- Bottom of a robot's charging and emptying tower; 100,000 a year.
- Datum: tower's centre on the floor, -x toward the robot.
- Closes a base shell whose inside measures 155 x 265 mm, corners 47.5, and whose edge ends at z 1.
- The shell offers four screw bosses for 2.9 mm screws, at (±48, ±105). They hang from its deck and end at z 96.
- A docking panel drops in at the front. Its lower edge needs support at z 4, and its back face, at x -56, must not give when a robot pushes on it. Two ribs under the shell's deck, at y ±30, back its top from z 94 up.
- Four glued feet, 12 across and 2 thick, at (±55, ±88), stand on the floor.
- The tower weighs 3 kg; its lid may be pressed with 10 N.
- Floor dust and mop water.

The fixing points are 92 mm above the plate, so the sole is moulded with four hollow pillars that reach them. A short screw goes up inside each pillar and bears under its 2 mm top; no long screws are needed. The pillars are 13 mm across at the foot and taper with 0.6° of draft inside and out, which keeps the wall near 1.8 mm. Each carries about 39 / 4 = 10 N, a negligible stress.

The plate is 2 mm thick, from z 2 to z 4. The 2 mm feet bring the tower to the floor, and the shell's edge stays 1 mm clear. The outline is 0.3 mm smaller than the shell all round, so it drops in.

The plate's top carries the docking panel. Two ribs, 10 mm high at y ±68, stand 0.1 mm behind it and take the robot's push at its foot; the shell's ribs take it at the top. Two low ribs, 3 mm high, stiffen the plate. ABS is tough enough for a part that gets kicked.

CAD program (CadQuery, mm):

```python
"""Tower sole."""

import math
import cadquery as cq

WALL = 2.0
THIN = 1.8
DRAFT = 0.6
SMALL, LARGE = 2.2, 2.9  # thread-forming screws
CLEAR = {SMALL: 2.5, LARGE: 3.2}
TOWER_D = 160
TOWER_W = 270
TOWER_R = 50
TOWER_WALL = 2.5
SEAM_Z = 110
PANEL_X = -58
SOLE_Z = 2
TOWER_PILLARS = [(x, y) for x in (-48, 48) for y in (-105, 105)]


def lean(height, draft=DRAFT):
    """How far a drafted wall moves over this height."""
    return height * math.tan(math.radians(draft))


def level(z):
    return cq.Workplane("XY", origin=(0, 0, z))


def pillars(body, points, root, top, d):
    """Hollow pillars: a screw goes up inside each and bears under its top."""
    posts = level(root).pushPoints(points).circle(d / 2).extrude(top - root, taper=DRAFT)
    hollows = (
        level(root - 4)
        .pushPoints(points)
        .circle((d - 2 * THIN + lean(8)) / 2)
        .extrude(top - WALL - (root - 4), taper=DRAFT)
    )
    holes = level(top - WALL).pushPoints(points).circle(CLEAR[LARGE] / 2).extrude(WALL + 3)
    return body.union(posts).cut(hollows).cut(holes)


BASE_DECK = SEAM_Z - WALL

top = SOLE_Z + WALL
inset = TOWER_WALL + 0.3

sole = (
    level(SOLE_Z)
    .rect(TOWER_D - 2 * inset, TOWER_W - 2 * inset)
    .extrude(WALL)
    .edges("|Z")
    .fillet(TOWER_R - inset)
)
sole = pillars(sole, TOWER_PILLARS, top, BASE_DECK - 12, 13)

x0, x1 = PANEL_X + 2.1, -35
panel_ribs = (
    level(top)
    .pushPoints([((x0 + x1) / 2, y) for y in (-68, 68)])
    .rect(x1 - x0, 1.6)
    .extrude(10, taper=DRAFT)
)
cross_rib = level(top).center(11, -40).rect(122, 1.6).extrude(3)
long_rib = level(top).center(45, 0).rect(1.6, 180).extrude(3)

result = sole.union(panel_ribs).union(cross_rib).union(long_rib)
```
